To keep a bag from sliding while a robot swings it, an aluminium pad presses on it from above with 435 N, and this layer lies between the two. The pad is 400 x 200 mm with 20 mm corner radii and has six 16 mm holes on a 100 mm circle, the first 30 degrees from its long axis, through which a key must pass; about 3 mm are free between the raised pad and the thickest bag. The bags are paper or woven plastic, dusty, and pull sideways with up to 270 N, part of which the supports below them take; 60 layers are needed a year.

Bare aluminium would slide on a dusty bag. Natural rubber grips it; at a friction of 0.5, to be tested with dusty bags, the facing alone holds 435 x 0.5 = 217 N of the 270 N.

The pressure is low, 435 N on about 780 cm², or 5.5 kPa, so 3 mm of rubber is enough. It takes up all of the 3 mm over the thickest bag, which just touches it even with the pad raised, so the sheet must be no thicker. The sheet covers the whole pad, so no metal edge meets the bag, and repeats its rounded corners and six holes, so the key passes.

It is laser-cut from flat sheet, which needs no mould, and glued on. When the rubber has worn smooth, a new piece replaces it and the pad stays.

The part in CadQuery (millimetres):

```python
"""Pad facing."""

import math
import cadquery as cq


def ring_of(d, count, start=0):
    """Places on a bolt circle."""
    return [(d / 2 * cos(start + 360 * k / count), d / 2 * sin(start + 360 * k / count)) for k in range(count)]


def sin(degrees):
    return math.sin(math.radians(degrees))


def cos(degrees):
    return math.cos(math.radians(degrees))


TOOL_HOLES = ring_of(100, 6, 30)
TOOL_ACCESS = 16
PAD = (400, 200)
FACING_T = 3

result = (
    cq.Workplane("XY")
    .rect(*PAD)
    .extrude(FACING_T)
    .edges("|Z")
    .fillet(20)
    .faces(">Z")
    .workplane(origin=(0, 0, FACING_T))
    .pushPoints(TOOL_HOLES)
    .hole(TOOL_ACCESS)
)
```
